- Blue collar on a toy robot's white ABS torso. It frames the front and sides of the neck opening.
- Datum: x from the robot's middle, y rearward, z up from the floor.
- It lies on the torso's sloping top, which rises from z = 210.5 at y = -46.5 through 216.5 at y = -30 to 229 at y = -13.
- The neck trough is 32 mm wide at z = 218.5 and opens to 48 mm at z = 236. The collar must not hang into it.
- A chest shell surrounds it later. Its opening is 20 mm wide at y = -48.5 and 62 mm at y = -31.5.
- It may stand 2 mm off the torso.
- No working load, but fingers reach it. It must not rattle.
- 60,000 a year.

This trim has nothing to do but look right and stay put, so its fit to the torso decides everything. I give its underside the torso's own surface, held off by 0.04 mm for cement. Its top follows the same surface 1.3 mm out, so the band has an even thickness.

In plan it is an open U with slanting corners. A short bar crosses the front at y = -43.8, two arms run out to x = ±22.9, and the ends go straight back to y = -16. There the inner edge is at x = 20, just outside the trough's lip. This outline holds at z = 205, and the draft narrows it on the way up: on its seat the band is 3.4 mm wide at the front and 2.4 mm at the ends, enough for a cement line that runs its whole length.

ABS moulded in blue needs no paint and bonds to the torso's ABS. All edges are drawn upward with slight draft, so a plain two-part mould releases the band in spite of its slope. It needs no pegs: the bend in the seat places it fore and aft, and the trough's lip shows its place sideways.

The model, in build123d:

```python
"""Collar band."""

import math
from functools import cache
from build123d import *

def both(half):
    """A symmetric outline from its right half."""
    return [*half, *[(-p[0], *p[1:]) for p in reversed(half) if p[0]]]


CHEST_PIVOT = (8, 227)
RIB = 1.2
DRAFT = 1.2
CORE_DRAFT = 0.7
BOND = 0.04  # cement line under a trim
TORSO_SEAM = CHEST_PIVOT[0]
TORSO_SIDE = 32.8
TORSO_FLOOR = 171
TORSO = [(TORSO_SEAM, both([(25, TORSO_FLOOR), (TORSO_SIDE, 187), (TORSO_SIDE, 232)])), (-13, both([(25, TORSO_FLOOR), (TORSO_SIDE, 187), (TORSO_SIDE, 229)])),
         (-30, both([(24.5, TORSO_FLOOR), (29.5, 187), (29.5, 216.5)])), ((-44.5, -46.5), both([(3, TORSO_FLOOR), (8, 187), (8.5, 210.5)]))]
COLLAR_BAND = both([(7.3, -43.8), (22.9, -28), (22.9, -16), (20, -16), (20, -26.4), (6, -40.2)])


def spot(axis, a, b, h):
    """The point at (a, b) on the level h of an axis."""
    return Vector(*{"x": (h, a, b), "y": (a, h, b), "z": (a, b, h)}[axis])


def normals(points):
    """The inward normal of each side of an outline."""
    sides = list(zip(points, points[1:] + points[:1]))
    turn = math.copysign(1, sum(p[0] * q[1] - q[0] * p[1] for p, q in sides))
    return [Vector(p[1] - q[1], q[0] - p[0]).normalized() * turn for p, q in sides]


def inset(points, by):
    """An outline moved inward: by one distance, or at each corner by one for the side before and one for the side after."""
    ways, out = normals(points), []
    for k, p in enumerate(points):
        before, after = by[k] if isinstance(by, list) else (by, by)
        mean, half = (ways[k - 1] + ways[k]) / 2, (ways[k - 1] - ways[k]) / 2
        move = mean * ((before + after) / 2 / mean.dot(mean)) + half * ((before - after) / 2 / max(half.dot(half), 0.03))
        out.append((p[0] + move.X, p[1] + move.Y, *p[2:]))
    return out


def runs(lengths, rounds):
    """The straights and roundings along a chain of sides, each as its control places (number of the side plus a share of it)."""
    cuts = []
    for k, length in enumerate(lengths):
        a, b = rounds[k] / length, rounds[k + 1] / length
        cuts.append((k + a / (a + b),) * 2 if a + b > 0.9 else (k + a, k + 1 - b))
    after = [c[0] for c in cuts[1:]] + [cuts[0][0] + len(cuts)]
    return [run for k, (a, b) in enumerate(cuts) for run in [(a, b)] * (b > a) + [(b, k + 1, after[k])] * bool(rounds[k + 1])]


def lofted(axis, layers, corner=0.0, blend=0.0, edge=0.0, wall=0.0, draft=DRAFT):
    """A drafted solid through contour layers (level, outline), from its rim to its crown. A level may be two, at the outline's foot and top.
    corner rounds the outlines (a point's third number overrides it), blend the creases between layers, edge the crown.
    With wall: the room inside, open past the rim; a negative wall gives the solid grown by so much."""
    outlines = [[p[:2] for p in points] for _, points in layers]
    count, last = len(outlines[0]), len(layers) - 1
    planes = []
    for (level, _), points in zip(layers, outlines):
        (h0, h1), low, high = level if isinstance(level, tuple) else (level, level), min(p[1] for p in points), max(p[1] for p in points)
        planes.append([h0 - low * (h1 - h0) / (high - low), (h1 - h0) / (high - low)])
    height = lambda k, p: planes[k][0] + planes[k][1] * p[1]
    up = math.copysign(1, height(last, outlines[last][0]) - height(0, outlines[0][0]))
    rise = lambda k, i: max(up * (height(k + 1, outlines[k + 1][i]) - height(k, outlines[k][i])), 0.05)

    def leans(k, ways):
        steps = [Vector(*q) - Vector(*p) for p, q in zip(outlines[k], outlines[k + 1])]
        return [[way.dot(step) / rise(k, i) for way in (ways[i - 1], ways[i])] for i, step in enumerate(steps)]

    def give_draft():
        for k in range(last):
            for j in (k, k + 1, k, k + 1):
                short = [[max(math.tan(math.radians(draft)) - s, 0) * rise(k, i) for s in two] for i, two in enumerate(leans(k, normals(outlines[j])))]
                outlines[k + 1] = inset(outlines[k + 1], short)

    give_draft()
    corners = [p[2] if len(p) > 2 else corner for p in layers[0][1]]
    blends = [0, *(blend if isinstance(blend, list) else [blend] * (last - 1)), 0]
    sides = [sum(math.dist(o[i], o[(i + 1) % count]) for o in outlines) / len(outlines) for i in range(count)]
    spans = [sum(math.hypot(math.dist(outlines[k][i], outlines[k + 1][i]), rise(k, i)) for i in range(count)) / count for k in range(last)]
    if wall:
        slopes = [[leans(j, normals(outlines[k])) for j in {max(k - 1, 0), min(k, last - 1)}] for k in range(last + 1)]
        drops = [1.0] * (last + 1)
        for k in range(last - 1, 0, -1):
            mitre = max((a + b) / (math.hypot(1, a) + math.hypot(1, b)) for lo, hi in zip(*slopes[k]) for a, b in zip(lo, hi))
            drops[k] = max(mitre, drops[k + 1] - 0.2 * min(rise(k, i) for i in range(count)))
        for k in range(last + 1):
            drop = wall * drops[k] if k else max(wall, 0) * 0.3 + 0.5
            pick = max if wall > 0 else min
            outlines[k] = inset(outlines[k], [[pick(wall * math.hypot(1, s[i][j]) - drop * s[i][j] for s in slopes[k]) for j in (0, 1)] for i in range(count)])
            planes[k][0] -= up * drop
        give_draft()
    if wall >= RIB:
        corners, blends, edge = [r * (r > 2) for r in corners], [r * (r > 2) for r in blends], max(edge - wall, 0) * (edge > 2)
    if edge:
        outlines, planes, spans, blends = outlines + [inset(outlines[-1], edge)], planes + planes[-1:], spans + [edge], blends[:-1] + [edge, 0]
    grid = [[spot(axis, *p, height(k, p)) for p in points] for k, points in enumerate(outlines)]

    def at(v, u):
        k, i = min(int(v), len(grid) - 2), int(u)
        lower, upper = (row[i % count] + (row[(i + 1) % count] - row[i % count]) * (u - i) for row in grid[k:k + 2])
        return lower + (upper - lower) * (v - k)

    around, faces = runs(sides, corners + corners[:1]), []
    for vs in runs(spans, blends):
        for us in around:
            net = [[at(v, u) for u in us] for v in vs]
            a, b, c, d = net[0][0], net[0][-1], net[-1][-1], net[-1][0]
            flat = len(vs) == len(us) == 2 and abs((c - a).cross(d - b).normalized().dot(b - a)) < 1e-8
            faces.append(Face(Wire.make_polygon([a, b, c, d])) if flat else Face.make_bezier_surface(net))
    for v in (0, len(grid) - 1):
        faces.append(Face(Wire([(Edge.make_line if len(us) == 2 else Edge.make_bezier)(*(at(v, u) for u in us)) for us in around])))
    return Solid(Shell(faces)).fix()


def prism(axis, points, root, tip, corner=0.0, edge=0.0, draft=DRAFT):
    """An outline drawn from root to tip, narrowing by the draft."""
    return lofted(axis, [(root, points), (tip, points)], corner, 0, edge, 0, draft)


@cache
def torso_skin(wall=0.0):
    return lofted("y", TORSO, 2, [6, 3], 0, wall)


with BuildPart() as band:
    add(prism("z", COLLAR_BAND, 205, 232, draft=CORE_DRAFT))
    add(torso_skin(-1.3), mode=Mode.INTERSECT)
    add(torso_skin(-BOND), mode=Mode.SUBTRACT)

result = band.part
```
